- The handle on the rope of a hand-started engine, pulled with bare or gloved fingers.
- Rope: 3.5 mm polyester cord, knotted at its end; the knot must be out of the hand's way and easy to renew.
- When the rope rewinds, the grip stops against a steel eyelet: bore 7.2 mm, rounded lip 13.6 mm across. It should sit there without rattling about or cutting the rope.
- Pull: 200 N again and again, 400 N once, straight along the rope.
- Outdoors from -10 to 40 °C, with petrol and oil on the gloves.
- One for each of 30,000 machines a year.

Fingers pull best on a T with the rope between them. The crossbar is about 76 mm long and 17 to 18.5 mm thick, on a short neck that starts 14 mm square, just wider than the eyelet's lip.

PA6 is tough and bears petrol. The grip is a hollow shell with 2.4 mm walls, open on the side away from the engine. The rope comes through a 4.2 mm hole in the floor, and its knot lies inside the neck, where it can be reached and retied.

At 400 N each arm carries 200 N at about 13.5 mm from the neck. Counting only two side walls 15 mm high, that is 2,700 / (2 × 2.4 × 15² / 6) = 15 MPa.

A round nose, 6.8 mm across and 5 mm long, enters the 7.2 mm eyelet and centres the grip. The outer edge is a 120 mm arc; the mould parts along it.

The edges of the crossbar's underside are rounded to 3 mm: left plain they would have a radius of only about 0.2 mm, and would dig into bare fingers at 200 to 400 N. The walls keep their 2.4 mm behind the rounding. Both mouths of the rope's hole are rounded to 0.5 mm, as sharp ones would fray the rope.

The model, in CadQuery:

```python
"""Starter grip."""

from math import radians, sqrt, tan
import cadquery as cq

SLIGHT = 0.6
EYELET_BORE = 7.2


def slope(angle):
    return tan(radians(angle))


def outline(z, length, width, r, inset=0):
    """A closed oblong outline with rounded corners at height z, moved in by inset."""
    x, y, r = length / 2 - inset, width / 2 - inset, r - inset
    m = r * (1 - sqrt(0.5))
    return (
        cq.Workplane("XY", origin=(0, 0, z))
        .moveTo(x - r, -y)
        .threePointArc((x - m, -y + m), (x, -y + r))
        .lineTo(x, y - r)
        .threePointArc((x - m, y - m), (x - r, y))
        .lineTo(-x + r, y)
        .threePointArc((-x + m, y - m), (-x, y - r))
        .lineTo(-x, -y + r)
        .threePointArc((-x + m, -y + m), (-x + r, -y))
        .close()
        .val()
    )


def grip_body(inset):
    """The grip's plain form, moved in by inset; it hollows the grip."""
    rows = [(inset, 14, 14), (15 + inset * 0.9, 20, 16), (20 + inset, 74, 17), (40, 80, 19)]
    wires = [outline(z, length, width, 5, inset) for z, length, width in rows]
    return cq.Workplane(obj=cq.Solid.makeLoft(wires, True))


def crossbar():
    """The crossbar's outside, with the edges of its underside rounded for the fingers."""
    side = (
        cq.Workplane("XZ", origin=(0, 12, 0))
        .moveTo(-37, 20)
        .lineTo(-8, 14.63)
        .tangentArcPoint((8, 14.63), relative=False)  # hidden in the neck
        .lineTo(37, 20)
        .lineTo(40, 40)
        .lineTo(-40, 40)
        .close()
        .extrude(24)
    )
    bar = (
        cq.Workplane("YZ", origin=(-50, 0, 0))
        .polyline([(-7.5, 0), (7.5, 0), (9.75, 45), (-9.75, 45)])
        .close()
        .extrude(100)
        .intersect(side)
    )
    bar = bar.edges(cq.selectors.BoxSelector((-50, -20, 25), (50, 20, 35))).fillet(5)  # the upright corners
    return bar.edges(cq.selectors.NearestToPointSelector((37, 0, 20))).fillet(3)  # runs on all round the underside


neck = cq.Solid.makeLoft([outline(0, 14, 14, 5), outline(20, 22, 50 / 3, 5)], True)  # it ends inside the crossbar
d = EYELET_BORE - 0.4
boss = cq.Solid.makeCone(d / 2, d / 2 - 6 * slope(SLIGHT), 6, cq.Vector(0, 0, 1), cq.Vector(0, 0, -1))
bore = cq.Workplane("XY", origin=(0, 0, -6)).circle(4.2 / 2).extrude(9)
crown = cq.Workplane("XZ", origin=(0, 0, 35 - 120)).circle(240 / 2).extrude(20, both=True)

grip = (
    cq.Workplane(obj=neck)
    .union(crossbar())
    .union(cq.Workplane(obj=boss))
    .cut(grip_body(2.4))
    .cut(bore)
    .intersect(crown)
    .edges(cq.selectors.RadiusNthSelector(0))  # both mouths of the rope's hole
    .fillet(0.5)
)

result = grip
```
